The centre wing of a 57 kg unmanned aeroplane needs ribs that hold its thin skins to shape and pass their lift to two spars. Measure from the leading edge and the chord line.

- Chord 525 mm. The surface has the NACA four-digit thickness form, 49 mm high above the chord and 27 below.
- Skins are 1 mm thick inside that surface, with a 0.12 mm bond line. A 0.8 mm strip lines the nose back to 3% of the chord.
- Main spar: 50 mm tube, 147 mm aft and 9 mm up. Rear tube: 20 mm, 332 mm aft and 9 mm up.
- Stringers 5 mm wide and 10 mm deep lie against the skins, at 7, 15, 23.5, 32.5, 41, 50, 59, 68, 78 and 87% of the chord above, and at 16, 36, 52 and 76% below.
- Up to three 3 mm leads run spanwise about 212 mm aft, 9 mm up.
- Load: about 90 N of lift per rib at 3.8 g.
- 280 a year.

Ninety newtons is little: on a 50 mm spar and 3 mm of thickness it bears at 0.6 MPa. So I use 3 mm birch plywood, which glues well to tubes, skins and stringers. A laser cuts the whole outline with its notches in one pass and needs no tool. Varnish keeps damp out, except on the bond faces.

The spar holes are 50.3 and 20.3 mm, which leaves room for glue. Stringer notches are 5.2 mm wide and 10.1 deep, square to the skin, so each strip lies flush under it. The nose is stepped back for the lining strip.

Two rounded windows save weight, one ahead of the main spar and one between the spars. They leave about 16 mm of wood under the skin, so some 6 mm remains below a notch. The leads pass through the rear window. The rib stops 34 mm short of the trailing edge, where only about 10 mm of depth is left.

CAD program (build123d, mm):

```python
"""Centre rib, drawn as (y, z): y runs aft from a point 62 behind the leading edge, and z up from the chord line."""

import math
from build123d import *

GLUE, BOND = 0.3, 0.12  # play of a bonded round seat; bond line under a skin
EDGE = 0.5  # half the thickness of a trailing edge
RIB_PLY = 3
SLOT_PLAY = 0.2
WING_SKIN = 1.0
CENTRE_X = 640
PANEL_X = 2160
WING_ROOT, WING_END = (-62, 463, 49, 27), (-13, 297, 28, 15)
SPAR_Y, REAR_Y, LEAD_Y, SPAR_Z = 85, 270, 150, 9  # main spar, rear tube and cable way
CENTRE_SPAR, REAR_TUBE = (50, 1.8), (20, 1.8)  # diameter and wall
OUTER_SPAR = (25, 1.5)
PANEL_RIB_X = (CENTRE_X, 880, 1120, 1400, 1680, 1910, 2142)
RIB_TAIL, RIB_RIM = 34, 9  # a rib stops short of the trailing edge; wood round its windows
CONNECTOR_FLAT = 0.75
STRINGER, STRIP_T, STRIP_SHARE = (5, 10), 0.8, 0.03
STRINGERS = {"Centre stringer": (1 - CENTRE_X, 1278, (0.07, 0.15, 0.235, 0.325, 0.41, 0.5, 0.59, 0.68, 0.78, 0.87)),
             "Centre lower stringer": (-465, 930, (-0.16, -0.36, -0.52, -0.76)),
             "Long stringer": (CENTRE_X + 1, 1506, (0.08, 0.16, 0.24, 0.38, 0.48, 0.58, -0.16, -0.39)),
             "Middle stringer": (CENTRE_X + 1, 1046, (0.68,)),
             "Short stringer": (CENTRE_X + 1, 483, (0.325, 0.78, 0.87, -0.55, -0.72))}  # first x, length, shares of the chord (lower skin: negative)
FLAP_CHORD = 82
WEB_Y = -16.5
CUT, KEEP = Mode.SUBTRACT, Mode.INTERSECT


def sin(degrees):
    return math.sin(math.radians(degrees))


def cos(degrees):
    return math.cos(math.radians(degrees))


def atan(rise, run):
    return math.degrees(math.atan2(rise, run))


def curve(points):
    return Edge.make_spline([Vector(p) for p in points], parameters=list(range(len(points))))


def closed(*runs):
    """A closed outline: each run of points is a smooth curve or a line, and straight lines join the runs."""
    edges = []
    for run, following in zip(runs, runs[1:] + runs[:1]):
        if len(run) > 1:
            edges.append(curve(run) if len(run) > 2 else Edge.make_line(*run))
        if (Vector(run[-1]) - Vector(following[0])).length > 1e-6:
            edges.append(Edge.make_line(run[-1], following[0]))
    return Wire(edges)


def face(*runs):
    """The face inside a closed outline on the XY plane, looking up."""
    made = Face(closed(*runs))
    return made if made.normal_at().Z > 0 else -made


def hull(*circles):
    """The outline of a belt round circles (x, y, radius) that are listed anticlockwise."""
    ways = [atan(b[1] - a[1], b[0] - a[0]) - math.degrees(math.acos((a[2] - b[2]) / math.dist(a[:2], b[:2]))) for a, b in zip(circles, circles[1:] + circles[:1])]
    rim = lambda c, angle: (c[0] + c[2] * cos(angle), c[1] + c[2] * sin(angle))
    edges = []
    for k, c in enumerate(circles):
        start, turn = ways[k - 1], (ways[k] - ways[k - 1]) % 360
        edges += [Edge.make_three_point_arc(rim(c, start), rim(c, start + turn / 2), rim(c, start + turn)),
                  Edge.make_line(rim(c, ways[k]), rim(circles[(k + 1) % len(circles)], ways[k]))]
    return Face(Wire(edges))


def last_where(holds, low, high):
    """The greatest value between low and high for which holds() is true."""
    for _ in range(36):
        low, high = ((low + high) / 2, high) if holds((low + high) / 2) else (low, (low + high) / 2)
    return low


def spaced(start, end, count):
    return [start + (end - start) * k / (count - 1) for k in range(count)]


def holes(points, d):
    """Round holes in the current sketch."""
    with Locations(*points):
        Circle(d / 2, mode=CUT)


def windows(points, width, height, radius=0.0):
    """Rectangular openings in the current sketch."""
    with Locations(*points):
        RectangleRounded(width, height, radius, mode=CUT) if radius else Rectangle(width, height, mode=CUT)


def flatted(d, play=0.0):
    """A round with two flats, which clock a connector."""
    with BuildSketch(mode=Mode.PRIVATE) as outline:
        Circle((d + play) / 2)
        Rectangle(d + play - 2 * CONNECTOR_FLAT, 2 * d, mode=KEEP)
    return outline.face()


CHORD_STEPS = [(k / 14) ** 2 for k in range(15)]


def naca(u):
    """The NACA four-digit thickness at the share u of the chord, 1 at its greatest."""
    return 10 * (0.2969 * math.sqrt(u) - 0.126 * u - 0.3516 * u ** 2 + 0.2843 * u ** 3 - 0.1036 * u ** 4)


def foil(le, te, depth, inset=0.0, end=math.inf):
    """Points (y, z) on one side of an aerofoil, inset under its surface, from the nose to y = end or to the chord plane."""
    def point(u):
        run, rise = (te - le) * 1e-7, EDGE * 1e-7 + depth * (naca(u + 1e-7) - naca(u))
        slant = math.hypot(run, rise)
        return le + (te - le) * u + inset * rise / slant, EDGE * u + depth * naca(u) - inset * run / slant
    last = last_where(lambda u: point(u)[1] > 0 and point(u)[0] < end, 0.001, 1) if inset or end < te else 1
    return [(le + inset, 0)] + [point(last * u) for u in CHORD_STEPS[1:]]


def foil_face(section, inset=0.0, end=math.inf):
    le, te, up, down = section
    return face(foil(le, te, up, inset, end), [(y, -z) for y, z in foil(le, te, down, inset, end)][::-1])


def foil_span(section, y, inset):
    """Lowest and highest z inside an aerofoil at y."""
    le, te, up, down = section
    return -foil(le, te, down, inset, y)[-1][1], foil(le, te, up, inset, y)[-1][1]


def wing_section(x):
    share = max(abs(x) - CENTRE_X, 0) / (PANEL_X - CENTRE_X)
    return tuple(a + (b - a) * share for a, b in zip(WING_ROOT, WING_END))


def lighten(section, inset, bays):
    """Windows in the current rib sketch, one between each pair of stations, following its depth."""
    for front, rear in bays:
        ends = []
        for y, way in ((front, 1), (rear, -1)):
            radius = 0
            for _ in range(3):
                low, high = foil_span(section, y + way * radius, inset)
                radius = min((high - low) / 2 - RIB_RIM, (rear - front) / 2 - 3)
            ends.append((y + way * radius, (low + high) / 2, radius))
        add(hull(*ends), mode=CUT)


SWEEP = atan(WING_ROOT[1] - WING_END[1], PANEL_X - CENTRE_X)  # of the trailing edge, forward


def point(frame, x=0.0, y=0.0, z=0.0):
    return (frame * Pos(x, y, z)).position


RIB_INSET = WING_SKIN + BOND
WEB_FRONT = WEB_Y - RIB_PLY


def web_y(x):
    """The front face of the aileron's web at x."""
    return wing_section(x)[1] - (FLAP_CHORD - WEB_FRONT) / cos(SWEEP)


def stringer_seat(x, share):
    """Where a stringer meets the skin at x, and the way out of the wing there."""
    section = wing_section(x)
    y = section[0] + abs(share) * (section[1] - section[0])
    height = lambda y: foil_span(section, y, RIB_INSET)[share > 0]
    return Vector(x, y, height(y)), Vector(0, height(y - 1) - height(y + 1), 2).normalized() * math.copysign(1, share)


def stringer_notches(x, thickness, under=SLOT_PLAY / 2):
    """Notches in the current rib sketch for the stringers that cross it."""
    for start, length, shares in STRINGERS.values():
        for share in shares if start < x + thickness / 2 < start + length else ():
            (first, _), (seat, out), (last, _) = (stringer_seat(at_x, share) for at_x in spaced(x, x + thickness, 3))
            with Locations(Location((seat.Y, seat.Z), atan(-out.Y, out.Z))):
                Rectangle(STRINGER[0] + SLOT_PLAY + abs(last.Y - first.Y), 2 * (STRINGER[1] + under), mode=CUT)


def strip_edge(section):
    return section[0] + STRIP_SHARE * (section[1] - section[0])


def rib_outline(section, inset, end):
    """Adds a rib's outline to the current sketch, with a rebate for the nose strip."""
    add(foil_face(section, inset, end))
    windows([(strip_edge(section) - 19, 0)], 40, 100)
    add(foil_face(section, inset + STRIP_T + BOND, strip_edge(section) + 2))


x = 0
thickness = RIB_PLY
spar = CENTRE_SPAR
rear = REAR_TUBE
connector = 0

section = wing_section(x + thickness)
along = lambda share: section[0] + share * (section[1] - section[0])
clear = spar[0] / 2 + RIB_RIM
first = LEAD_Y + connector / 2 + RIB_RIM if connector else SPAR_Y + clear
with BuildPart() as rib:
    with BuildSketch():
        rib_outline(section, RIB_INSET, web_y(x + thickness) - 0.1 if x > PANEL_RIB_X[2] else section[1] - RIB_TAIL)
        stringer_notches(x, thickness)
        holes([(SPAR_Y, SPAR_Z)], spar[0] + GLUE)
        if spar != OUTER_SPAR:
            lighten(section, RIB_INSET + STRINGER[1] - 3, [(along(0.08), SPAR_Y - clear), (first, REAR_Y - 19 if rear else along(0.6))])
        if rear:
            holes([(REAR_Y, SPAR_Z)], rear[0] + GLUE)
        if connector:
            add(Pos(LEAD_Y, SPAR_Z) * flatted(connector, SLOT_PLAY), mode=CUT)
    extrude(amount=thickness)

result = rib.part
```
